- Job: carry one wheel of a small carriage that runs inside a vacuum valve.
- Datum: the carriage's side face.
- Carriage: stainless, with a reamed 4.98 mm hole, 12.5 mm deep. A 5.5 mm cross hole, centred at the hole's end, lets gas out and must stay open.
- Wheel: a ball bearing 5 x 19 x 6 mm, spaced from the carriage by a 0.5 mm shim. Its inner ring must be held fast. Its outer ring, from 10.1 mm diameter, must turn freely.
- A fixed wall lies 7.9 mm from the carriage's face.
- Load: 325 N across the axle, at the middle of the wheel.
- Ultra-high vacuum, no lubricant or adhesive, bakeout at 200 °C.
- 2,000 a year.

There is 7.9 mm beside the carriage, and shim and wheel use 6.5 mm of it. A nut or clip would hardly fit, so the axle is a headed pin that is pressed in. The head is 0.6 mm thick, which leaves 0.8 mm to the wall. At 7 mm across it overlaps the inner ring by 1 mm all round and stays well inside the outer one. Head and shim clamp the inner ring against the carriage.

The shank is 5 mm throughout, 0.02 mm larger than the carriage's hole. Its seat is 9 mm long. The cross hole begins 9.75 mm in, so it stays open. A 0.3 mm chamfer leads the pin in.

The wheel's middle is 3.5 mm from the carriage: 325 x 3.5 over the shank's 12.3 mm³ gives 93 MPa, less than half of annealed 304's yield. It is turned from 304 bar in one chucking and cleaned for vacuum.

CAD program (build123d, mm):

```python
"""Axle."""

from build123d import *

BREAK = 0.3
WHEEL_BORE = 5
WHEEL_W = 6
AXLE_L = 9
SHIM_T, AXLE_HEAD_T, HEAD_RIM = 0.5, 0.6, 1  # head and shim clamp the inner ring


def section(*steps):
    """A turned half section from (diameter, height, corner)."""
    return [(d / 2, *rest) for d, *rest in steps]


def axle(d, width, length):
    """A headed pin for a bearing of that bore and width."""
    head, top = d + 2 * HEAD_RIM, SHIM_T + width
    return section((0, -length), (d, -length, -BREAK), (d, top), (head, top), (head, top + AXLE_HEAD_T), (0, top + AXLE_HEAD_T))


AXLE_SECTION = axle(WHEEL_BORE, WHEEL_W, AXLE_L)


def outline(corners):
    with BuildSketch() as sketch:
        with BuildLine():
            Polyline([c[:2] for c in corners], close=True)
        make_face()
        for x, y, size in (c for c in corners if any(c[2:])):
            corner = sketch.vertices().sort_by_distance((x, y, 0))[0]
            (fillet if size > 0 else chamfer)(corner, abs(size))
    return sketch.sketch


half_section = AXLE_SECTION

with BuildPart() as piece:
    with BuildSketch(Plane.XZ):
        add(outline(half_section))
    revolve(axis=Axis.Z)

result = piece.part
```
